Each disc spindle of a combat robot has its upper bearing just under the disc, where it takes most of the blow when a tooth strikes. Design the housing that holds this bearing in the gearbox lid. Heights are from the cross shaft below. The lid is 10 mm thick with its top at 63 mm and a 92 mm bore. The bearing is a 33009 taper roller whose outer ring, 75 mm across, lies at 40 to 59 mm. Above it a 55 x 75 x 8 lip seal ends at 73 mm. A 70 mm spindle flange turns from 82 mm upward. A bevel pinion below reaches 32.5 mm, and a grease nipple on the lid keeps a radius of 65 mm free. Landing upside down presses 1.9 kN down the spindle. Two are made a year.

The bearing is deeper than the lid is thick, so the lid alone cannot hold it. A flanged housing of 6061-T6, turned in two chuckings, carries the ring below and through the lid.

Its 92 mm spigot runs from the flange down to 36 mm and centres in the lid, with 8.5 mm of wall round the bearing. One straight 75 mm bore serves both bearing and seal, cut 0.04 mm under size so that the ring is pressed in.

At the bottom a lip 4 mm thick, with a 67 mm hole, holds the ring up. The 1.9 kN of a landing shears it at about 2 MPa. The lip ends 3.5 mm above the pinion.

The flange is 126 mm across and 7 mm thick, inside the nipple's radius, with six countersunk M6 screws on a 54 mm radius. An 84 mm boss rises to 73 mm round the seal and leaves 9 mm under the turning spindle flange.

CAD program (build123d, mm):

```python
"""Top carrier."""

import math
from collections import namedtuple
from build123d import *

CLEAR = {3: 3.4, 4: 4.5, 5: 5.5, 6: 6.6, 8: 9, 10: 11}
LEAD_IN = 0.5
SLIP = 0.04  # comes off shafts and spigots that are pushed home by hand
CUP_TIGHT = 0.04
BOX_Z = 63
Taper = namedtuple("Taper", "bore od width cone cup angle lean apex rollers")  # the cones of a taper roller bearing meet at the apex
TOP_TAPER = Taper(45, 75, 24, 24, 19, 11.07, 9.98, -161.4, 24)
TOP_CONE_Z = 64
TOP_CUP_Z = TOP_CONE_Z - TOP_TAPER.width
CARRIER_D, CARRIER_FLANGE_D, CARRIER_FLANGE_T, CARRIER_BOLT_R = 92, 126, 7, 54
TOP_CARRIER_LIP = (67, 36)
CARRIER_Z = BOX_Z + CARRIER_FLANGE_T
SEAL_BOSS_D = 84
SEAL_Z = 73
BASE = (Align.CENTER, Align.CENTER, Align.MIN)


def polar(r, degrees):
    return r * math.cos(math.radians(degrees)), r * math.sin(math.radians(degrees))


def ring(r, count, first=0):
    return [polar(r, first + 360 * k / count) for k in range(count)]


CARRIER_BOLTS = ring(CARRIER_BOLT_R, 6)


def countersunk(points, z, d):
    """For ISO 10642 heads, flush with the face at z."""
    with Locations(*[(x, y, z) for x, y in points]):
        CounterSinkHole(CLEAR[d] / 2, 1.12 * d, counter_sink_angle=90)


def step(d, z0, z1, mode=Mode.ADD):
    with Locations((0, 0, min(z0, z1))):
        Cylinder(d / 2, abs(z1 - z0), align=BASE, mode=mode)


def rims(part, *where):
    """The circular edges at these (diameter, z)."""
    return [e for e in part.edges().filter_by(GeomType.CIRCLE) for d, z in where if abs(2 * e.radius - d) < 0.01 and (e.arc_center - Vector(0, 0, z)).length < 0.01]


bearing = TOP_TAPER
cup_z = TOP_CUP_Z
lip = TOP_CARRIER_LIP
top = SEAL_Z

seat = bearing.od - CUP_TIGHT
with BuildPart() as part:
    step(CARRIER_D - SLIP, lip[1], BOX_Z)
    step(CARRIER_FLANGE_D, BOX_Z, CARRIER_Z)
    step(SEAL_BOSS_D, BOX_Z, top)
    step(seat, cup_z, top, Mode.SUBTRACT)
    Hole(lip[0] / 2)
    chamfer(rims(part, (CARRIER_D - SLIP, lip[1]), (seat, top), (CARRIER_FLANGE_D, CARRIER_Z)), LEAD_IN)
    countersunk(CARRIER_BOLTS, CARRIER_Z, 6)

result = part.part
```
